We braze molybdenum rods into an alumina holder, and the two do not shrink alike on cooling from the furnace. We want a bush between them that spares the ceramic.

The rod is 1.0 mm in diameter. The hole in the holder is 1.9 mm across, metallised, and runs through 3.5 mm of alumina; the holder's top face is the datum. Below the holder's underside a clamp stands only 0.7 mm away, so nothing should stick out there. On top there is room up to 2 mm, and sideways to a radius of 1.9 mm from the hole's axis.

The bush must not drop through during brazing. It then sees ultra-high vacuum and 450 °C bakes. Three go in each unit, 4,500 a year.

The bush has to yield before the alumina cracks, so I make it of soft oxygen-free copper, which is also clean in ultra-high vacuum. It is drilled, turned and parted from bar in one run.

The tube is 1.8 mm outside, which leaves 0.05 mm all round in the hole for metallising and filler. Its bore is 1.05 mm, a close braze gap on the rod. Between them stays a copper wall of about 0.37 mm to take the strain.

A head 2.8 mm across and 0.3 thick rests on the holder's top face. It stops the bush from dropping through in the furnace, when everything stands upright. The tube is 3.5 mm long below the head, so it ends flush with the underside and leaves the clamp its space.

CAD program (FreeCAD, mm):

```python
"""Eyelet."""

import FreeCAD as App
import Part
from FreeCAD import Vector

BRAZE_PLAY = 0.05
LEG_D = 1
HOLDER_T = 3.5
EYELET_D, EYELET_HEAD_D, EYELET_HEAD_T = 1.8, 2.8, 0.3

head = Part.makeCylinder(EYELET_HEAD_D / 2, EYELET_HEAD_T)
barrel = Part.makeCylinder(EYELET_D / 2, HOLDER_T, Vector(0, 0, -HOLDER_T))
hole = Part.makeCylinder(
    (LEG_D + BRAZE_PLAY) / 2, HOLDER_T + EYELET_HEAD_T + 2, Vector(0, 0, -HOLDER_T - 1)
)
eyelet = head.fuse(barrel).cut(hole).removeSplitter()

result = eyelet
Part.show(result)
```
